A 3 mm spring-loaded temperature probe has to be led up the hollow stem of a wafer heater and be changed from below. Measured down from the face of an M10 × 1 hole, tapped 12 mm deep in the 400 °C plate, the guide passes a 12.5 mm hole in the cooled foot between 176 and 188 mm, and the foot's outer face is at 198 mm; it slides there by up to 1 mm as the stem grows. The probe has an M8 × 1 fitting, should measure 235 mm from that fitting's seat to its tip with its spring half pressed (239 mm when free), and touches a well floor 29 mm above the tapped face. The air is dry, and 400 guides are needed a year.

The probe sets the length: 235 less the 29 mm inside the plate leaves a body of 206 mm, so the guide stands 8 mm out of the foot. There I mill two flats, 11 mm apart and 7 mm long, to tighten the guide and to hold it while the probe is changed.

Stainless 304 tube, 12 × 3 mm, is sawn to length and needs work only at its ends. At 400 °C it still has roughly half its cold yield strength, ample for a guide that carries only a probe, and its outside slides in the 12.5 mm hole with 0.5 mm of play. The 6 mm bore lets the 3 mm probe pass freely.

The upper end has a 10 mm M10 × 1 stud with a relief 2 mm long and 8.6 mm across, so the shoulder pulls up square on the plate. The lower end is tapped M8 × 1 for 10 mm. Behind the thread, a cone leads the probe's tip into the bore.

The model, in build123d:

```python
"""Probe guide.

Z counts up from the guide's lower end; the shoulder that meets the tapped face is at GUIDE_L.
FOOT_Z and PROBE_Z count from the plate's underside, which lies BOSS_H above the tapped face.
"""

from build123d import *

UP = (Align.CENTER, Align.CENTER, Align.MIN)
UNDERSIDE = Plane((0, 0, 0), x_dir=(1, 0, 0), z_dir=(0, 0, -1))
STEM_L = 175
BOSS_H = 2
BASE_T = 25
FOOT_Z = -STEM_L - BASE_T
NECK_L = 2
GUIDE_D, GUIDE_BORE, GUIDE_OUT, GUIDE_AF, GUIDE_FLATS = 12, 6, 8, 11, 7
GUIDE_THREAD, GUIDE_STUD, GUIDE_NECK = 10, 10, 8.6  # M10 x 1
PROBE_THREAD = 8
PROBE_TAPPED = 10
PROBE_CORE = 7
PROBE_DRILLED = 14
PROBE_Z = FOOT_Z - GUIDE_OUT
GUIDE_L = -BOSS_H - PROBE_Z

with BuildPart() as guide:
    Cylinder(GUIDE_D / 2, GUIDE_L, align=UP)
    with Locations((0, 0, GUIDE_L)):
        Cylinder(GUIDE_NECK / 2, NECK_L, align=UP)
    with Locations((0, 0, GUIDE_L + NECK_L)):
        Cylinder(GUIDE_THREAD / 2, GUIDE_STUD - NECK_L, align=UP)
    chamfer(guide.edges().sort_by(Axis.Z)[-1], (GUIDE_THREAD - GUIDE_NECK) / 2)
    with Locations(UNDERSIDE.offset(-PROBE_DRILLED)):
        CounterSinkHole(GUIDE_BORE / 2, PROBE_CORE / 2, counter_sink_angle=118)
    Cylinder(PROBE_THREAD / 2, PROBE_TAPPED, align=UP, mode=Mode.SUBTRACT)
    # Flats, by which it is tightened, and held while the probe is changed
    with GridLocations(0, GUIDE_AF + GUIDE_D, 1, 2):
        Box(GUIDE_D, GUIDE_D, GUIDE_FLATS, align=UP, mode=Mode.SUBTRACT)

result = guide.part
```
